- Guides one end of a cross pin in an air gripper, so that the pin cannot twist as it drives the jaws.
- Datum: the pin's axis, at the rear end of its 14 mm travel.
- Pin: 5.97 mm, steel.
- Guide: a slot through a 6 mm hard-anodised aluminium wall, 12 mm wide, with R3.2 corners. It runs from 7.7 mm behind the datum to 21.7 mm ahead.
- Along the pin: a steel cover on the wall's outer face, and a roller's end face 5.9 mm from that cover.
- Side load: up to 580 N, reversing between the two ends of the pin.
- It must not strike the slot's ends. Greased. 3,000 a year.

Flat sides spread the load where a bare pin would cut a line into the anodised wall. The slider starts as a 14 mm round, drilled on the lathe, and gets two milled flats 11.92 mm apart, for 0.08 mm of play in the slot.

Each flat is 7.3 mm long and the slider 5.7 mm thick, so 580 N gives about 14 MPa. Over the 14 mm travel the flats sweep 21.3 mm, inside the slot's 23.0 mm of straight flank. The round ends stay 0.7 mm short of the slot's ends.

The thickness leaves 0.2 mm of play between roller and cover. 16MnCr5, case hardened and ground, gives the flats and bore a hard, smooth face for sliding under grease.

The part in OpenSCAD (millimetres):

```openscad
// Slider.

$fn = 96;

GUIDE_W = 12;
LEAD_IN = 0.3;
CAM_PIN_D = 6;
SLIDER_D = 14;
SLIDER_L = 5.7;
SLIDER_PLAY = 0.08;
eps = 0.01;

module chamfered_disc(r, h, c) {
    rotate_extrude()
        polygon([
            [0, 0], [r - c, 0], [r, c],
            [r, h - c], [r - c, h], [0, h]
        ]);
}

module slider() {
    difference() {
        intersection() {
            chamfered_disc(SLIDER_D / 2, SLIDER_L, LEAD_IN);
            cube([2 * SLIDER_D, GUIDE_W - SLIDER_PLAY, 3 * SLIDER_L], center = true);
        }
        translate([0, 0, -eps])
            cylinder(d = CAM_PIN_D, h = SLIDER_L + 2 * eps);
    }
}

slider();
```
